The operator steers a suction gripper through this plate. It is clamped between a neck above, whose 59.94 mm spigot passes through it, and a flat suction drum 236 mm across below; four M8 screws on a 90 mm circle, at 45° to the axes, hold the stack, and sealant makes its flat joints airtight. From the centre, with x away from the operator, these stand on top: four handlebar ribs, 8 mm thick, at x ±58 mm and from 32 to 92 mm either side; two release lever lugs at x −150 mm, within 13 mm of the centre line, one of them with a bolt that locks the lever while a bag hangs; and a return spring at x −186 mm, located by an M6 screw. At x −84 mm a 50 mm flap with a soft seal covers a 36 mm vent into the drum, at −25 kPa. Hands push with up to 200 N. Yearly quantity: 120.

Everything here stands on one flat face, so the hub is a plate, laser cut from S235 and welded to the ribs and lugs. It is 10 mm thick.

The disc is 226 mm across. The ribs' outer corners lie 111 mm from the centre, so it just carries them and stays inside the drum's edge. A tongue 44 mm wide runs towards the operator to x −196 mm and carries lever and spring; a full disc of that radius would only add weight to swing.

The 36 mm vent leaves the flap's seal a land 7 mm wide. At −25 kPa the air holds the flap shut with only about 25 N, so a thumb can open it once the bag rests and the bolt is drawn back. The centre hole is 60.4 mm and the screw holes are 9 mm, so the neck and drum align themselves and the plate needs no fine fit. The spring's M6 thread is cut after welding. Welds on one face bow the plate, so it is also pressed flat then, to within 0.2 mm, and the sealant can close the joint with the drum round the vent.

The model, in build123d:

```python
"""Handle hub."""

import math
from build123d import *

CLEAR = {4: 4.5, 5: 5.5, 6: 6.6, 8: 9, 10: 11, 12: 13.5, 16: 17.5}
WELD_PLAY = 0.4  # the centre hole over the neck's nominal 60 mm spigot, which passes through loose


def sin(degrees):
    return math.sin(math.radians(degrees))


def cos(degrees):
    return math.cos(math.radians(degrees))


def polar(radius, angle):
    return radius * cos(angle), radius * sin(angle)


def ring_of(pitch_circle, count, first=0):
    return [polar(pitch_circle / 2, first + 360 * k / count) for k in range(count)]


TOOL_SPIGOT = 60
TOOL_SCREWS = ring_of(90, 4, 45)
HUB_D, HUB_T, TONGUE_L, TONGUE_W = 226, 10, 196, 44
FLAP_X = -84
FLAP_VENT = 36
SPRING_X = -186


def holes(d, places):
    """Through holes along z."""
    with Locations(*places):
        Hole(d / 2)


with BuildPart() as hub:
    with BuildSketch() as outline:
        Circle(HUB_D / 2)
        Rectangle(TONGUE_L, TONGUE_W, align=(Align.MAX, Align.CENTER))
        fillet(outline.vertices().filter_by(lambda v: v.X < 0), 6)
    extrude(amount=HUB_T)
    holes(TOOL_SPIGOT + WELD_PLAY, [(0, 0)])
    holes(FLAP_VENT, [(FLAP_X, 0)])
    holes(CLEAR[8], TOOL_SCREWS)
    holes(6, [(SPRING_X, 0)])

result = hub.part
```
